This arm reaches out level from an upright and carries a small camera. One end butts against the upright's flat face. A bracket under the arm joins the two, with one M5 screw on the arm's centreline, 18 mm from that face. The camera's holder, 20 mm wide, hangs under the other end on two M5 screws, normally 116.5 and 129 mm from the face, and must slide along the arm for setting. When the camera is plugged in, 50 N pushes down 183 mm from the face; that pulls on the bracket's screw with about 640 N. The arm may sag 0.5 mm under it. We build 50 machines a year, used indoors.

A holder that slides and a bracket on the same line both call for a slot along the underside. I use 20 x 20 profile in 6063-T6, sawn and clear anodised, with open slots below and above and two plain sides. The upper slot comes with the section and stays empty.

At 140 mm the arm ends 11 mm past the outer screw, so a 10 mm slot nut is held over its full length.

Taking the whole 183 mm as arm, 50 N on 7,500 mm⁴ gives 0.2 mm of sag and 12 MPa. The 640 N at the bracket's nut shears two lips, each 10 mm long and 2 mm thick: 16 MPa. It bends them harder: the nut is 8.2 mm wide and bears 2.45 mm from each lip's root, where 320 N gives 118 MPa. 6063-T6 yields at 170 MPa or more, so the lips hold.

The part in CadQuery (millimetres):

```python
"""Arm, built on end: z = 0 is the end at the upright, and x points up once it is mounted."""

import cadquery as cq

CELL = 20
SLOT_W, SLOT_LIP, SLOT_ROOM, SLOT_DEPTH = 6, 2, 12, 6
CORE_HOLE, PROFILE_R = 4.2, 0.8
ARM_L = 140


def tee_slot(mouth=True):
    """A slot in the +y face of a cell; without its mouth it is a closed hollow."""
    face, room = CELL / 2, CELL / 2 - SLOT_LIP
    half = [(SLOT_W / 2, face - SLOT_DEPTH), (SLOT_ROOM / 2, room - 1), (SLOT_ROOM / 2, room)]
    if mouth:
        half += [(SLOT_W / 2, room), (SLOT_W / 2, face + 1)]
    points = half + [(-x, y) for x, y in half[::-1]]
    return cq.Workplane("XY").polyline(points).close().extrude(ARM_L)


# 20 x 20 profile with two slots and two plain sides
arm = (
    cq.Workplane("XY")
    .box(CELL, CELL, ARM_L, centered=(True, True, False))
    .edges("|Z")
    .fillet(PROFILE_R)
    .faces(">Z")
    .workplane()
    .hole(CORE_HOLE)
)
for turn in (0, 90, 180, 270):
    arm = arm.cut(tee_slot(mouth=turn % 180 == 90).rotate((0, 0, 0), (0, 0, 1), turn))

result = arm
```
